- The straight middle of a robot's upper arm, between its shoulder and elbow ends. Power and bus leads run inside.
- Each end piece has a spigot of 83.4 mm diameter, 30 mm long, and a shoulder 92 mm across. The two shoulders face each other 241 mm apart.
- The end pieces are glued in, and each is fixed in angle by a 4 mm cross pin, 15 mm from its shoulder. Both pins lie on the same side, because they align shoulder and elbow.
- Load: 147 N m of steady bending and 204 N m at peak. It should be light and stiff, as the shoulder has to carry it.
- Seen by guests: it may not stand out beyond the shoulders.
- 300 a year.

Bending in any direction with the least mass asks for a thin round tube, as wide as the 92 mm shoulders allow. A standard 3 inch pipe, 88.9 mm outside with a 3 mm wall, comes close and needs no work on its outside. In 6061-T6 it is light and easily strong enough.

It is cut and faced to 241 mm. Both ends are bored to 83.5 mm for the spigots, which leaves 0.1 mm on the diameter for glue. The bores are 31 mm deep, so that a spigot meets its shoulder before it can touch bottom. The wall there is 2.7 mm. At 204 N m it sees 204,000 / 15,300 = 13 MPa, and perhaps three times that beside a pin hole.

The pin holes are reamed to 4.03 mm, in one line, 15 mm from each end. They are a slip fit: the pins are tight in the end pieces, and pass through the tube without forcing it out of line. Chamfers at the mouths keep the glue from being scraped off.

CAD program (FreeCAD, mm):

```python
"""Upper arm tube."""

import math

import FreeCAD as App
import Part
from FreeCAD import Vector

UPPER_ARM = 425
LEAD = 0.5
DOWEL_PLAY = (0.03, 0.1)  # added to a pin's diameter: the holes of both cross pins take the first, and the second is not used here


class Large:
    """Sizes of the joints at the arm's two ends, in their own axes. The tube uses only PORT, from a joint's axis to the face where the arm is coupled."""
    PORT = 68  # coupling face of the port


UPPER_D, UPPER_WALL, UPPER_SEAT = 88.9, 3, 83.5  # 3 inch pipe
COLLAR_L = 24
UPPER_SPIGOT = 30
UPPER_L = UPPER_ARM - 2 * (Large.PORT + COLLAR_L)
LINK_PIN = 4
LINK_PIN_L = 6


def polar(r, angle, z=0):
    return Vector(r * math.cos(math.radians(angle)), r * math.sin(math.radians(angle)), z)


def corners(points):
    """A lathe outline in the XZ plane, from rows of diameter, z and, where given, a chamfer."""
    flat, out = [Vector(p[0] / 2, 0, p[1]) for p in points], []
    for k, (p, here) in enumerate(zip(points, flat)):
        ways = [(flat[(k + step) % len(flat)] - here).normalize() for step in (-1, 1)]
        out += [here + way * p[2] for way in ways] if len(p) > 2 else [here]
    return out


def half_section(points):
    outline = corners(points)
    return Part.Face(Part.makePolygon(outline + outline[:1]))


def drilled(d, depth, place):
    """A hole down from a place, open 1 mm above it."""
    hole = Part.makeCylinder(d / 2, depth + 1, Vector(0, 0, -depth))
    return hole.transformed(place.toMatrix())


def radial(r, angle, z):
    """A place on a round face, z outward."""
    return App.Placement(polar(r, angle, z), App.Rotation(Vector(0, 0, 1), polar(1, angle)))


UPPER_PINS = [radial(UPPER_D / 2, 90, z) for z in (UPPER_SPIGOT / 2, UPPER_L - UPPER_SPIGOT / 2)]


def tube_outline(d, wall, seat, depth, length):
    bore, depth = d - 2 * wall, depth + 1
    return [(seat, length, LEAD), (d, length), (d, 0), (seat, 0, LEAD), (seat, depth), (bore, depth + 0.5), (bore, length - depth - 0.5), (seat, length - depth)]


UPPER_OUTLINE = tube_outline(UPPER_D, UPPER_WALL, UPPER_SEAT, UPPER_SPIGOT, UPPER_L)

tube = half_section(UPPER_OUTLINE).revolve(Vector(0, 0, 0), Vector(0, 0, 1), 360)
for pin in UPPER_PINS:
    tube = tube.cut(drilled(LINK_PIN + DOWEL_PLAY[0], LINK_PIN_L, pin))

result = tube
Part.show(result)
```
